Design the front door of a driverless cart's electrical tower. It gives a technician access, must open past 90 degrees, and lies flush with the front when shut. Sixty a year.

The opening is 432.2 mm wide and 470.2 high, in a 1.5 mm panel. Datum: its middle, on the outer face, seen from the front.
- Hinge axis: vertical, 204.5 mm to the left and 10 mm behind the face. The pins are two 6 mm shoulder screws, put in from inside the door, one upward and one downward, each into a tapped lug 1.6 mm beyond the door.
- Quarter-turn latch with an M22 barrel, 163 mm to the right and 22 mm up. A 6 mm peg 48 mm below the barrel stops it from turning.
- Foam on the latch side meets the door 20 mm behind the face.

It is opened by hand, and should not rattle or flex.

The hinge pins need edges to enter, the foam needs an edge at 20 mm, and the sheet needs stiffness. A pan gives all three: 1.5 mm DC01 with four flanges folded 20 mm deep, corners left open and relieved. It is 429 x 467 mm, which leaves 1.6 mm all round, and weighs about 2.7 kg.

The gap must let the hinge side swing. The front corner lies 10 mm in front of the axis and 10 mm beside it. By the time it has passed behind the panel it has moved out to 11.3 mm, and the opening's edge is at 11.6. So the door turns without a larger gap.

Top and bottom flanges have a 6.5 mm hole for the pins. The face has the standard 22.3 mm hole for the latch and a 6.3 mm hole for its peg. All are laser cut before folding.

The model, in OpenSCAD:

```openscad
// Door. Its outer face lies on z = 0, with the flanges toward the cart's inside (+z); seen from the front, x runs to the left and y up.
// The origin is the middle of the opening. In the constants' names, X is the depth behind the face, Y the distance to the left and Z the height above the floor.

$fn = 96;

SKIN = 1.5;
DOOR_W = 429;
DOOR_Z0 = 206.5;
DOOR_Z1 = 673.5;
DOOR_DEPTH = 20;
HINGE_X = 10;
HINGE_Y = 204.5;
LATCH_Y = -163;
LATCH_Z = 462;
LATCH_DROP = 24;
PANEL_HOLE = 22.3;  // IEC 60947-5-1 mounting hole
eps = 0.1;

function arc(c, r, a0, a1, n = 24) =
    [for (i = [0:n]) let (a = a0 + (a1 - a0) * i / n) c + r * [cos(a), sin(a)]];

// Section of sheet t thick, bent up at an inside radius of t; the outer faces would meet at the origin.
module folded(height, t) {
    polygon(concat(
        [[-2 * t - 1, 0]],
        arc([-2 * t, 2 * t], 2 * t, -90, 0),
        [[0, height], [-t, height]],
        arc([-2 * t, 2 * t], t, 0, -90),
        [[-2 * t - 1, t]]
    ));
}

// A flange bent up from a sheet that lies on z = 0, facing +x.
module flange(width, height, t) {
    rotate([90, 0, 0])
        linear_extrude(width, center = true)
            folded(height, t);
}

// A sheet with four flanges and open, relieved corners.
module pan(w, h, depth, t) {
    translate([-w / 2 + 2 * t, -h / 2 + 2 * t, 0])
        cube([w - 4 * t, h - 4 * t, t]);
    for (a = [0, 180]) {
        rotate([0, 0, a]) translate([w / 2, 0, 0]) flange(h - 4 * t, depth, t);
        rotate([0, 0, a + 90]) translate([h / 2, 0, 0]) flange(w - 4 * t, depth, t);
    }
}

// A round hole through the skin.
module bore(d, at) {
    translate([at[0], at[1], -eps])
        cylinder(d = d, h = SKIN + 2 * eps);
}

height = DOOR_Z1 - DOOR_Z0;
latch = LATCH_Z - (DOOR_Z0 + DOOR_Z1) / 2;

difference() {
    pan(DOOR_W, height, DOOR_DEPTH, SKIN);
    translate([HINGE_Y, 0, HINGE_X])
        rotate([90, 0, 0])
            cylinder(d = 6.5, h = 2 * height, center = true);
    bore(PANEL_HOLE, [LATCH_Y, latch]);
    bore(6.3, [LATCH_Y, latch - 2 * LATCH_DROP]);
}
```
